- Passes torque between a hip shaft and the nylon head of the rod that runs up the wearer's back.
- Datum: the shaft's axis, at the shoulder where its square begins.
- Shaft: 12 mm round, with a square of 7.97 mm and 9.8 mm long. An M4 screw in its end clamps head and part against the shoulder.
- Rod head: its pocket will follow this part, up to 30 mm square. The rod leaves at 45° to the shaft's flats. Four M3 × 20 screws come through the head on a 15 mm square that is in line with the rod; their tips end 2.5 mm above the datum.
- Torque: 7.04 N m, repeated at every bend, with no rattle.
- Sweat, indoors.
- Number: 20 a year.

On an 8 mm square, 7.04 N m presses with about 34 MPa near the corners. Nylon would creep under that at every bend, so the square needs metal, with a larger outline to spread the load into the head. I make it from 7075-T6: milled outside, then drilled, tapped and broached.

The outline is 25 mm square with 2 mm corners. That brings the pressure on the nylon down to about 5 MPa, before the screws take their share. It stands at 45° to the broached square, as the rod does to the shaft. This also puts the screw holes opposite the square's flats, with 5 mm of metal between.

The thickness is 10 mm, 0.2 mm more than the shaft's square, so the end screw clamps the joint and not the shaft's own end. The M3 threads run right through, and the screws engage 7.5 mm of them. The 8.00 mm square leaves 0.03 mm of play.

The part in build123d (millimetres):

```python
"""Hub insert."""

from build123d import *

ROD_ANGLE = 45
HUB, HUB_T, HUB_SCREWS = 25, 10, 15
SQUARE = 8
UP = (Align.CENTER, Align.CENTER, Align.MIN)

with BuildPart() as insert:
    with BuildSketch():
        RectangleRounded(HUB, HUB, 2, rotation=ROD_ANGLE)
    extrude(amount=HUB_T)
    chamfer(insert.edges().group_by(Axis.Z)[-1] + insert.edges().group_by(Axis.Z)[0], 0.3)
    Box(SQUARE, SQUARE, HUB_T, align=UP, mode=Mode.SUBTRACT)
    with Locations(Rot(0, 0, ROD_ANGLE)):
        with GridLocations(HUB_SCREWS, HUB_SCREWS, 2, 2):
            Hole(3 / 2)

result = insert.part
```
